Our propeller blades swing on a pivot so that they can be folded by hand and find their own line in flight. Each root is glass-filled nylon, 23 mm wide and 9.3 mm thick, and turns on a steel shoulder screw of 5.98 mm. We need a lining between the two.

At 3,830 rpm the blade pulls on the screw with 1,560 N, square to its axis. Keep the pressure on the nylon below 20 MPa. The hole in the blade will be made to suit you.

Flapping, 7 N m at that speed, is not your job: 22 mm thrust washers on both faces of the root take it. Root and washers have 0.2 mm of end play between the hub and its plate. The washers must bear on the nylon and not on your part, and the pivot needs a little play so that they work first. Rain gets in, and nobody will grease it. Eight per aircraft make 2,400 a year.

Without a lining the screw would press on the nylon with 1,560 / (6 x 9.3) = 28 MPa, so the load has to be spread. With the pull in the middle of the bush, an outside diameter of 10 mm brings it to 1,560 / (10 x 9.1) = 17 MPa, or 18 between the end chamfers, and leaves 6.5 mm of nylon on either side of the hole.

For such small, slow swings phosphor bronze runs on steel without grease, and it doesn't rust. The part is round and small, so it is turned from bar and its bore reamed.

The length is 9.1 mm, 0.2 less than the root's thickness. Set in the middle, the bush stays 0.1 mm below each face and the washers bear on the nylon.

The bore is 6.1 mm. With its 0.12 mm of play the bush would bind on both sides of the screw only at a tilt of 0.12 / 9.1 = 0.013, and the washers stop the root at 0.2 / 22 = 0.009. Chamfers of 0.3 mm outside lead it into the blade, where it is bonded.

In flight that play is not enough, and as drawn the washers don't work first. The pull holds the bush against one side of the screw, and until the washers bear, flapping moves the pull toward one end of the bush. The whole 7 N m would move it by 7,000 / 1,560 = 4.5 mm, which is the very end. A move of 0.3 mm already brings the nylon there to 17 x (1 + 6 x 0.3 / 9.1) = 20 MPa, so that limit is missed too. More play in the bore wouldn't help. The end play must go: shims between the upper washer and the plate, chosen for each blade so that it just swings without shake. Only 3 MPa are to spare, so the nylon at the bush's ends must then be tested under pull and flapping together.

The part in FreeCAD (millimetres):

```python
"""Blade bush."""

import FreeCAD as App
import Part
from FreeCAD import Vector

BLADE_BUSH = (6.1, 10, 9.1)


def lathe(points):
    """Revolves (radius, z) points about z."""
    corners = [Vector(r, 0, z) for r, z in points]
    face = Part.Face(Part.makePolygon(corners + corners[:1]))
    return face.revolve(Vector(0, 0, 0), Vector(0, 0, 1), 360)


BLADE_BUSH_R, BLADE_BUSH_L = BLADE_BUSH[1] / 2, BLADE_BUSH[2]
BLADE_BUSH_PROFILE = [(BLADE_BUSH_R - 0.3, 0), (BLADE_BUSH_R, 0.3), (BLADE_BUSH_R, BLADE_BUSH_L - 0.3), (BLADE_BUSH_R - 0.3, BLADE_BUSH_L), (BLADE_BUSH[0] / 2, BLADE_BUSH_L), (BLADE_BUSH[0] / 2, 0)]

result = lathe(BLADE_BUSH_PROFILE)
Part.show(result)
```
